The base of a hand plane slides on the wood and carries a cutter support and two grips. Millimetres; x forward from the heel, z up from the sole.

- Cutter: 60 wide, at 45°, its face meeting the sole at x 191.8, ±1. Gap ahead of it: 0.5 to 2.5.
- Cutter support: 58 wide, sliding ±1 on seats at z 21 (x 146) and z 2.5 (x 173 to 186), guided by its central 6 wide notch. Two 5.56 × 1.27 screws at x 146, y ±15, enter 10.4.
- Its adjusting screw, 6.35 × 1.058, passes x 123, z 15.5, rising 20° rearward.
- Rear grip: foot at z 13, socket 17 across; rod at x 17, leaning 27° forward; screw at x 75.
- Front grip: foot 27.6 across at x 234.5, z 7; socket 13 across, 11 deep; upright rod.
- Rods and grip screw: 5.56 × 1.27.
- Loads: 150 N on rear grip and edge, 100 N on front grip.
- Sole 230 to 300 long, at most 80 wide; 8,000 a year.

Seats at four heights, two grip mounts and a flat sole in one piece call for a casting. I choose sand-cast grey iron, which is cheap and grinds flat, with 1.5° of draft on the bosses.

The sole is 263 × 70 mm with a 4 mm floor. The mouth is 63 mm wide and leaves 3.5 mm of floor on each side, so the side walls carry the bending: they are still more than 30 mm high beside it, and rise to about 47 mm behind it. A cross rib stiffens the floor ahead of the mouth.

The lower seats are milled into the floor. The same cut leaves a central rib 5.92 mm wide, which guides the 6 mm notch with 0.08 mm of play.

Spigots 12 mm across stand up into the grips' sockets and give the rods 8.5 mm of thread without drilling through the sole. A low ring, 28 mm inside, locates the front grip's foot. The adjusting screw has its own lug, with a face square to the slanted axis.

The part in CadQuery (millimetres):

```python
"""Body."""

from math import cos, radians, sin, tan
import cadquery as cq

FIXING = (5.56, 1.27)
MOUTH_THREAD = (6.35, 1.058)
EDGE_BREAK = 0.4
PLAY = 0.1
LENGTH, WIDTH, FLOOR, WALL, DRAFT, ROOT_R = 263, 70, 4, 3, 1.5, 3
HEEL_X, HEEL_R, TOE_R, TAB_R = 8, 57, 66, 14
WALL_TOP = [(6, 7.5), (24, 11.5), (58, 14.5), (92, 22), (124, 37), (153, 47.5), (180, 40.5), (207, 24), (235, 13.5), (250, 10), (265, 6)]
PAD_END, PAD_W, PAD_Z = 90, 27, 13
PAD_HOLLOW = 38, 58, 15
KNOB_X, KNOB_BOSS_D, KNOB_Z, KNOB_RING_D, KNOB_RING_Z = 234.5, 32, 7, 28, 8
BED_X, BED_ANGLE = 189, 45
MOUTH_FRONT, MOUTH_L, MOUTH_W, MOUTH_R = 193.3, 6, 63, 1.5
MOUTH_BACK, MOUTH_SLOPE = -0.75, 7  # its sloping back lines up with the bed when the frog is right back
RIB_X, RIB_T, RIB_Z = 202, 5, 18  # cross rib
SPINE_T, SPINE_Z, SPINE_END, GUIDE_PLAY = 9.5, 15, 181.5, 0.08  # lengthwise rib, milled to guide the frog's notch
SEAT_X, SEAT_Z, SEAT_W, LUG_W, LUG_GAP = 146, 21, 12, 12, 4.5  # upper frog seat
FOOT_X, FOOT_W, FOOT_Z, FOOT_R = (153.5, 193), 61, 2.5, 8  # lower frog seats, milled into the floor
FROG_SCREW_Y, FROG_TRAVEL = 15, 1
ADJUSTER_X, ADJUSTER_Z = 123, 15.5
ADJUSTER_LEAN = 20  # so that drill, tap and screwdriver pass over the tote's pad
SPIGOT_D, SPIGOT_Z, SPIGOT_TOP = 12, 17, 4.5  # spigots that take the rods
TOE_SCREW_X = 75
TOE_SEAT_Z = 24.5
TOTE_NUT = 91
KNOB_NUT = 48.5
NUT_GRIP = 8
ROD_X = 17
ROD_LEAN = 27
TOTE_ROD, KNOB_ROD = (-4, TOTE_NUT + NUT_GRIP - 1), (8.5, KNOB_Z + KNOB_NUT + NUT_GRIP - 1)  # each rod's ends
WELL_Z = 27
NOTCH_W = 6
ADJUSTER_L = 15
FROG_SCREW = FIXING, 18, 10, 3.5, 0.5
TOE_SCREW = FIXING, 18, 9, 0.8, 2.8
WASHER = 6.4, 12, 1.6  # ISO 7089 M6, under the frog screws


def leaning(x, z, lean):
    """A plane on the centreline whose normal leans from the vertical towards the toe."""
    a = radians(lean)
    return cq.Plane(cq.Vector(x, 0, z), cq.Vector(cos(a), 0, -sin(a)), cq.Vector(sin(a), 0, cos(a)))


BED = leaning(BED_X, 0, BED_ANGLE)
ROD = leaning(ROD_X, PAD_Z, ROD_LEAN)
PLATE = leaning(ADJUSTER_X, ADJUSTER_Z, ADJUSTER_LEAN - 90)  # square to the adjusting screw's axis, at the point given for it


def level(z, x=0, y=0):
    """A horizontal workplane."""
    return cq.Workplane("XY", origin=(x, y, z))


SPIGOTS = (KNOB_X, KNOB_RING_Z, SPIGOT_Z), (ROD.toWorldCoords((0, 0, SPIGOT_TOP)).x, PAD_Z, SPIGOT_Z + 3.5)
BODY_TAPS = {
    "tote rod": (FIXING, cq.Workplane(ROD).workplane(offset=SPIGOT_TOP), SPIGOT_TOP - TOTE_ROD[0]),
    "knob rod": (FIXING, level(SPIGOT_Z, KNOB_X), SPIGOT_Z - KNOB_ROD[0]),
    "toe screw": (FIXING, level(PAD_Z, TOE_SCREW_X), PAD_Z - TOE_SEAT_Z + TOE_SCREW[1]),
    **{name: (FIXING, level(SEAT_Z, SEAT_X, y), SEAT_Z - WELL_Z - WASHER[2] + FROG_SCREW[1]) for name, y in (("right frog screw", -FROG_SCREW_Y), ("left frog screw", FROG_SCREW_Y))},
    "adjusting screw": (MOUTH_THREAD, cq.Workplane(PLATE).workplane(offset=-LUG_GAP), ADJUSTER_L + FROG_TRAVEL + 2 * PLAY - LUG_GAP),
}


def slot(start, end, width):
    """A round-ended slot between two centres, on the floor."""
    return level(FLOOR, (start + end) / 2).slot2D(end - start + width, width)


def tap_sizes(thread, grip):
    """Tap drill, depth of the thread and depth of the drilling, for a screw that enters by grip."""
    d, pitch = thread
    return round(d - pitch, 1), round(grip + 1.5 * pitch + 0.1, 1), round(grip + 3 * pitch + 0.2, 1)


def tapped(thread, mouth, grip):
    """A blind tapped hole along the mouth's -z, as a solid to cut away."""
    core, threaded, drilled = tap_sizes(thread, grip)
    drilling = mouth.circle(core / 2).extrude(-drilled)
    return mouth.circle(thread[0] / 2).extrude(-threaded).union(drilling)


def body_rib(start, end, top, width):
    """A drafted lengthwise rib on the floor; start and end are each an x on the floor, and the lean of that end."""
    profile = [(start[0], FLOOR), (end[0], FLOOR), *[(x + (top - FLOOR) * tan(radians(lean)), top) for x, lean in (end, start)]]
    flanks = level(FLOOR).rect(2 * LENGTH, width).extrude(top, taper=DRAFT)
    return cq.Workplane("XZ").polyline(profile).close().extrude(width, both=True).intersect(flanks)


def body_casting():
    """The body before its holes and mouth."""
    # side wall
    casting = (
        cq.Workplane("XZ")
        .spline(WALL_TOP)
        .lineTo(WALL_TOP[-1][0], 0)
        .lineTo(-PAD_W, 0)
        .lineTo(-PAD_W, WALL_TOP[0][1])
        .close()
        .extrude(WIDTH / 2, both=True)
    )
    trough = (
        cq.Sketch()
        .push([(0, FLOOR + 25)])
        .trapezoid(WIDTH - 2 * WALL - 2 * 50 * tan(radians(1)), 50, 91)
        .reset()
        .vertices("<Y")
        .fillet(ROOT_R)
    )
    casting = casting.cut(cq.Workplane("YZ").placeSketch(trough).extrude(2 * LENGTH, both=True))

    # tote pad
    hollow = slot(*PAD_HOLLOW).extrude(PAD_Z - FLOOR, taper=-DRAFT)
    pad = slot(0, PAD_END - PAD_W / 2, PAD_W + 0.5).extrude(PAD_Z - FLOOR, taper=DRAFT).cut(hollow)
    casting = casting.union(pad)

    # upper frog seat
    seat = level(FLOOR, SEAT_X).slot2D(2 * FROG_SCREW_Y + SEAT_W, SEAT_W, 90).extrude(SEAT_Z - FLOOR, taper=DRAFT)
    casting = casting.union(seat)
    lug = PLATE.toWorldCoords((0, 0, -LUG_GAP))
    casting = casting.union(body_rib((lug.x - (lug.z - FLOOR) * tan(radians(ADJUSTER_LEAN)), ADJUSTER_LEAN), (SEAT_X, 0), SEAT_Z, LUG_W))  # the adjusting screw's lug
    casting = casting.union(body_rib((SEAT_X, 0), (SPINE_END, -BED_ANGLE), SPINE_Z, SPINE_T))  # lengthwise rib

    # knob boss
    casting = casting.union(level(FLOOR, KNOB_X).circle(KNOB_BOSS_D / 2).extrude(KNOB_RING_Z - FLOOR, taper=DRAFT))

    # roots of everything that stands on the floor, and of the pad's hollow
    roots = cq.selectors.BoxSelector((1 - PAD_W, 10 - WIDTH / 2, FLOOR - 0.1), (LENGTH, WIDTH / 2 - 10, FLOOR + 0.1))
    casting = casting.edges(roots).fillet(2.5)

    # cross rib
    rib = (
        cq.Sketch()
        .push([(RIB_X, (FLOOR + RIB_Z) / 2)])
        .trapezoid(RIB_T, RIB_Z - FLOOR, 90 - DRAFT)
        .push([(RIB_X, FLOOR - 0.5)])
        .rect(RIB_T + 6, 1)
        .clean()
        .reset()
        .vertices(cq.selectors.BoxSelector((RIB_X - RIB_T, 0, -1), (RIB_X + RIB_T, RIB_Z + 1, 1)))
        .fillet(2)
    )
    casting = casting.union(cq.Workplane("XZ").placeSketch(rib).extrude((WIDTH - WALL) / 2, both=True))

    for x, z, top in SPIGOTS:
        casting = casting.union(level(z, x).circle(SPIGOT_D / 2).extrude(top - z))

    # plan
    plan = (
        cq.Sketch()
        .push([(HEEL_X + HEEL_R, 0)])
        .circle(HEEL_R)
        .push([((HEEL_X + HEEL_R + LENGTH - TOE_R) / 2, 0)])
        .rect(LENGTH - TOE_R - HEEL_R - HEEL_X, 2 * TOE_R)
        .push([(LENGTH - TOE_R, 0)])
        .circle(TOE_R)
        .clean()
        .reset()
        .rect(3 * LENGTH, WIDTH + 2, mode="i")
        .push([(TAB_R, 0)])
        .circle(TAB_R)
        .clean()
        .reset()
    )
    return casting.intersect(cq.Workplane("XY").placeSketch(plan).extrude(55, taper=1))


body = body_casting().faces("<Y or >Y").edges().chamfer(EDGE_BREAK)

# lower frog seats, and between them the flanks of the rib
foot_y = (FOOT_W + NOTCH_W - GUIDE_PLAY) / 4
feet = (
    level(FOOT_Z, sum(FOOT_X) / 2)
    .pushPoints([(0, -foot_y), (0, foot_y)])
    .rect(FOOT_X[1] - FOOT_X[0], (FOOT_W - NOTCH_W + GUIDE_PLAY) / 2)
    .extrude(SPINE_Z)
    .edges("|Z")
    .fillet(FOOT_R)
)
body = body.cut(feet)

# the knob's foot sits inside a ring
body = body.cut(level(KNOB_Z, KNOB_X).circle(KNOB_RING_D / 2).circle(SPIGOT_D / 2).extrude(KNOB_RING_Z - KNOB_Z))

# mouth
mouth = level(0, MOUTH_FRONT - MOUTH_L / 2).rect(MOUTH_L, MOUTH_W).extrude(FLOOR + ROOT_R).edges("|Z").fillet(MOUTH_R)
body = body.cut(mouth)
mouth_back = cq.Plane(BED.toWorldCoords((0, 0, MOUTH_BACK + MOUTH_R)), cq.Vector(0, 1, 0), BED.xDir * -1)
body = body.cut(cq.Workplane(mouth_back).slot2D(MOUTH_W, 2 * MOUTH_R).extrude(MOUTH_SLOPE))

body = body.cut(cq.Workplane(ROD).workplane(offset=SPIGOT_TOP).circle(SPIGOT_D / 2 + 1).extrude(10))
for hole in BODY_TAPS.values():
    body = body.cut(tapped(*hole))

result = body
```
